- Closes a window over the fuses of an indoor robot. The window passes through two steel sheets, and while it is shut nothing loose between them may reach the fuses.
- Datum: one corner of the window, on the upper sheet's top face. The window is x 0 to 38, y 0 to 43, with 4 mm corners, in both sheets.
- Upper sheet z 0 to -3, lower sheet z -18 to -21.
- An M4 thread in the upper sheet at (4, 52) is free for it.
- Neighbours: a bracket ends at y = -4; a 27 mm grommet has its middle at (28, 60).
- Users take it off by hand, with one key, in a low space.
- 150 a year, dry rooms.

The gap between the sheets decides the form: a flat lid would leave 15 mm open below it. So the cover has a skirt 20 mm deep that reaches 2 mm into the lower sheet and makes a closed shaft when it is fitted. It runs 0.8 mm inside the window, has 1.8 mm walls and is chamfered at its lower edge to find both openings.

The lid is 3 mm thick and overlaps the window by 2.5 mm, which stays clear of the bracket and the grommet. A tab 11 mm wide reaches out to the single screw; the skirt stops the cover from turning, so one is enough. A rib 8 mm high gives fingers a hold.

Skirt, lid, tab and rib come out as one piece from PA12 powder, without a tool.

The part in CadQuery (millimetres):

```python
"""Fuse cover, in the robot's coordinates: the brief's datum lies at (200, 25, 172), with the same axes."""

import cadquery as cq

PLATE = 3
FRAME_Z = 151
TOP_Z = FRAME_Z + PLATE
FUSE_WINDOW, FUSE_COVER_SCREW = (200, 238, 25, 68), (204, 77)  # the window's x and y limits, in both sheets; the screw's x and y, in the upper one
PROFILE_H = 15
DECK_Z = TOP_Z + PROFILE_H
SHELF_Z = DECK_Z + PLATE


def block(u0, u1, v0, v1, r, start, end):
    """An upright block from z = start to end, with corner radius r."""
    return (
        cq.Workplane("XY", origin=((u0 + u1) / 2, (v0 + v1) / 2, start))
        .rect(u1 - u0, v1 - v0)
        .extrude(end - start)
        .edges("|Z")
        .fillet(r)
    )


(x0, x1, y0, y1), (x, y) = FUSE_WINDOW, FUSE_COVER_SCREW


def plan(grow, start, end):
    return block(x0 - grow, x1 + grow, y0 - grow, y1 + grow, 4 + grow, start, end)


skirt = (
    plan(-0.8, FRAME_Z + 1, SHELF_Z)
    .faces("<Z").edges().chamfer(0.6)
    .cut(plan(-2.6, FRAME_Z, SHELF_Z))
)
tab = (
    cq.Workplane("XY", origin=(x, (y1 - 6 + y) / 2, SHELF_Z))
    .slot2D(y - (y1 - 6) + 11, 11, 90)
    .extrude(PLATE)
)
grip = block(x1 - 5, x1 - 2, y0 + 12, y1 - 12, 1, SHELF_Z, SHELF_Z + 11)
screw_hole = cq.Workplane("XY", origin=(x, y, SHELF_Z)).circle(4.5 / 2).extrude(PLATE)

result = (
    skirt
    .union(plan(2.5, SHELF_Z, SHELF_Z + PLATE))
    .union(tab)
    .union(grip)
    .cut(screw_hole)
)
```
